A motor turning at 50,000 rpm needs a shaft that carries its rotor cap and a push-on propeller in two ball bearings, 120,000 times a year. Upward from the motor's mounting face, the bearings with 1.000 mm bores lie at 0.2 to 1.2 and 4.2 to 5.2 mm, a 0.3 mm washer fills the space from there to the cap, the cap with a bore of 0.975 to 0.982 mm grips from 5.5 to 7.6 mm, and the propeller with a bore of 0.91 to 0.97 mm grips from there to 13.4 mm, with an open hole above. A 0.2 mm clip for a 0.8 mm groove, under a 0.3 mm washer, keeps the rotor from lifting with 0.9 N; there is 1.4 mm of room below the face, the torque is 6.4 mN m, and the propeller sometimes hits things.

One diameter serves every fit, so the shaft can be ground centreless from end to end. At 0.99 mm (+0.002/-0.003) it slides through both bearings, yet is tight in the cap and the propeller.

It is cut from stainless 420 wire, with the clip's groove rolled in, then hardened and ground. Hardness matters in a crash: each newton sideways at the blades, about 7 mm above the upper bearing's centre, bends the shaft with about 73 MPa. The motor's torque adds only 34 MPa of shear.

The length is 16 mm, from 1 mm below the mounting face to 15 mm above it, so the shaft passes right through the propeller's grip. The groove starts 0.5 mm from the lower end and leaves the rotor 0.2 mm of end play. It is 0.24 mm wide, little more than the clip, so the washer stays on the full diameter. Both ends are chamfered 0.1 mm.

The model, in OpenSCAD:

```openscad
// Motor shaft; z = 0 is its lower end, 1 mm below the motor's mounting face.

$fn = 96;

SHAFT_D = 1;
GROUND_D = SHAFT_D - 0.01;
POCKET_H = 0.5;
FLANGE_T = 0.3;
WASHER_T = 0.3;
RETAINER_T = 0.2;
GROOVE_D = 0.8;
GROOVE_W = 0.24;
END_PLAY = 0.2;  // more than the 0.16 by which the stack from cap to clip can stray; the shaft is pressed in to a stop on the press
RETAINER_Z = POCKET_H - FLANGE_T - WASHER_T - END_PLAY - RETAINER_T;
SHAFT_L = 16;
SHAFT_Z = -1;
CHAMFER = 0.1;

module shaft() {
    r = GROUND_D / 2;
    rotate_extrude()
        difference() {
            polygon([
                [0, 0],
                [r - CHAMFER, 0],
                [r, CHAMFER],
                [r, SHAFT_L - CHAMFER],
                [r - CHAMFER, SHAFT_L],
                [0, SHAFT_L]
            ]);
            // retainer groove
            translate([GROOVE_D / 2, RETAINER_Z - SHAFT_Z])
                square([SHAFT_D, GROOVE_W]);
        }
}

shaft();
```
